This crank lever turns a piston rod's short axial stroke into a jaw's longer radial one. Datum: the axis of its 6 mm pivot pin, with the lever at mid stroke. "Inward" means toward the gripper's axis, "forward" toward the jaws.

- Input, 15 mm inward: a groove 6 mm wide round the rod. Its floor is 1.75 mm further inward.
- Output, 35 mm forward and 4.76 mm inward: a pocket in the jaw, 7 by 7 mm with 1.5 mm corner radii. Its floor is 3.5 mm further forward.
- The lever swings 4.5° each way in a housing slot 6.5 mm wide.

At worst the rod pushes with 1196 N and the jaw answers with 513 N. Both contacts rub with every stroke, with grease only. Lost motion should stay under 0.5 mm at the jaw. Two go in each gripper, so 600 a year.

Both ends roll and rub in their seats, so they are round: 5.9 mm at the heel and 6.9 mm at the toe, each with 0.1 mm of play. With 0.04 mm at the pin, the jaw loses 0.14 × (1 + 35/15) = 0.47 mm. Flats cut the tips short of the groove's and pocket's floors.

The body is 6.4 mm thick to suit the slot. The toe is thinned to 4 mm so that it bears between the pocket's rounded corners.

That neck is the weak point: 513 × 8/(4 × 4.6²/6) = 291 MPa. At the heel's 4.4 mm neck it is 1196 × 4/(6.4 × 4.4²/6) = 232 MPa. Case-hardened 16MnCr5 has a core yield of around 600 MPa and a skin that stands the rubbing. The outline is milled, then the lever is hardened and ground.

Both arms widen toward a hub of 12 mm, which leaves 3 mm round the pin. Inside corners have 2.5 mm fillets.

CAD program (FreeCAD, mm):

```python
"""Lever A."""

import math
import FreeCAD as App
import Part
from FreeCAD import Vector

EDGE = 0.3
JAW_R = 27  # when open
POCKET_L = 7
POCKET_W = 7
POCKET_CORNER = 1.5
TRAVEL = {"A": 5, "B": 4.5}  # of each jaw
PIVOT_R = {"A": 29, "B": 22}
PIVOT_Z = {"A": 40, "B": 23}
PIN_D = {"A": 6, "B": 5}
HUB_R = {"A": 6, "B": 4.5}
PIN_PLAY = 0.04
IN_ARM = {"A": 15, "B": 16}
TIP_Z = 5  # where the levers bear in the jaws
SLOT_W = 6.5
LEVER_T = SLOT_W - 0.1
GROOVE_W = 6
TIP_PLAY = 0.1
HEEL_D, HEEL_NECK, HEEL_NECK_L = GROOVE_W - TIP_PLAY, 4.4, 4  # the end in the rod's groove
TOE_D, TOE_NECK, TOE_NECK_L = POCKET_L - TIP_PLAY, 4.6, 8  # the end in the jaw's pocket
TOE_T = POCKET_W - 2 * POCKET_CORNER
HEEL_END, TOE_END, CROOK, LEVER_FILLET, TOE_FILLET = 1.3, 2.5, 3.5, 2.5, 1
OUT_ARM = {k: PIVOT_Z[k] - TIP_Z for k in "AB"}
RATIO = {k: OUT_ARM[k] / IN_ARM[k] for k in "AB"}
LOST = {k: (TIP_PLAY + PIN_PLAY) * (1 + RATIO[k]) for k in "AB"}  # what the play at heel, pin and toe costs a jaw
STROKE = {k: math.ceil(20 * (TRAVEL[k] + LOST[k]) / RATIO[k]) / 20 for k in "AB"}  # 2.35 and 4.3
SWEEP = {k: STROKE[k] * RATIO[k] for k in "AB"}  # of a lever's toe, without play
SWING = {k: math.degrees(math.asin(STROKE[k] / 2 / IN_ARM[k])) for k in "AB"}  # each way
TOE_X = {k: (JAW_R - SWEEP[k] / 2 - PIVOT_R[k]) / math.cos(math.radians(SWING[k])) for k in "AB"}


def lever_outline(pair):
    """At mid stroke, about the pivot: the heel points to the rod along -x, the toe to the jaw along -y."""
    z = -LEVER_T / 2
    hub, heel, toe = HUB_R[pair], Vector(-IN_ARM[pair], 0, z), Vector(TOE_X[pair], -OUT_ARM[pair], z)
    mid = hub * math.sqrt(0.5)
    arc = Part.Arc(Vector(hub, 0, z), Vector(mid, mid, z), Vector(0, hub, z)).toShape()
    sides = Part.makePolygon([
        Vector(0, hub, z),
        heel + Vector(HEEL_NECK_L, HEEL_NECK / 2, 0),
        heel + Vector(0, HEEL_NECK / 2, 0),
        heel - Vector(0, HEEL_NECK / 2, 0),
        heel + Vector(HEEL_NECK_L, -HEEL_NECK / 2, 0),
        Vector(-hub, -CROOK, z),
        toe + Vector(-TOE_NECK / 2, TOE_NECK_L, 0),
        toe - Vector(TOE_NECK / 2, 0, 0),
        toe + Vector(TOE_NECK / 2, 0, 0),
        toe + Vector(TOE_NECK / 2, TOE_NECK_L, 0),
        Vector(hub, 0, z),
    ])
    body = Part.Face(Part.Wire([arc] + sides.Edges)).extrude(Vector(0, 0, LEVER_T))
    heel_round = Part.makeCylinder(HEEL_D / 2, LEVER_T, heel)
    toe_round = Part.makeCylinder(TOE_D / 2, LEVER_T, toe)
    toe_round.rotate(toe, Vector(0, 0, 1), 90)  # seam inside the neck
    body = body.multiFuse([heel_round, toe_round]).removeSplitter()

    upright = [e for e in body.Edges if abs(e.Vertexes[0].Z - e.Vertexes[-1].Z) > LEVER_T / 2]
    body = body.makeFillet(LEVER_FILLET, [e for e in upright if is_hollow(body, e.CenterOfMass)])

    heel_cut = Part.makeBox(HEEL_D, HEEL_D, LEVER_T, heel - Vector(HEEL_END + HEEL_D, HEEL_D / 2, 0))
    toe_cut = Part.makeBox(TOE_D, TOE_D, LEVER_T, toe - Vector(TOE_D / 2, TOE_END + TOE_D, 0))
    return body.cut(heel_cut).cut(toe_cut)


def is_hollow(body, corner):
    """True at an inside corner: there the metal fills more than half of a small circle."""
    probe = Part.makeCylinder(0.1, LEVER_T, Vector(corner.x, corner.y, -LEVER_T / 2))
    return probe.common(body).Volume > 0.505 * probe.Volume


pair = "A"

crank = lever_outline(pair)

# thinner toe
step = Part.makeBox(2 * IN_ARM[pair], 2 * TOE_NECK_L, LEVER_T,
                    Vector(-IN_ARM[pair], -OUT_ARM[pair] - TOE_NECK_L, TOE_T / 2))
step = step.makeFillet(TOE_FILLET, [e for e in step.Edges if abs(e.CenterOfMass.x) < 0.001])
crank = crank.cut(step).cut(step.mirror(Vector(0, 0, 0), Vector(0, 0, 1)))

# pin hole, countersunk on both sides
pin_r = (PIN_D[pair] + PIN_PLAY) / 2
crank = crank.cut(Part.makeCylinder(pin_r, LEVER_T, Vector(0, 0, -LEVER_T / 2)))
for side in (1, -1):
    crank = crank.cut(Part.makeCone(pin_r + EDGE, pin_r, EDGE, Vector(0, 0, side * LEVER_T / 2), Vector(0, 0, -side)))

result = crank
Part.show(result)
```
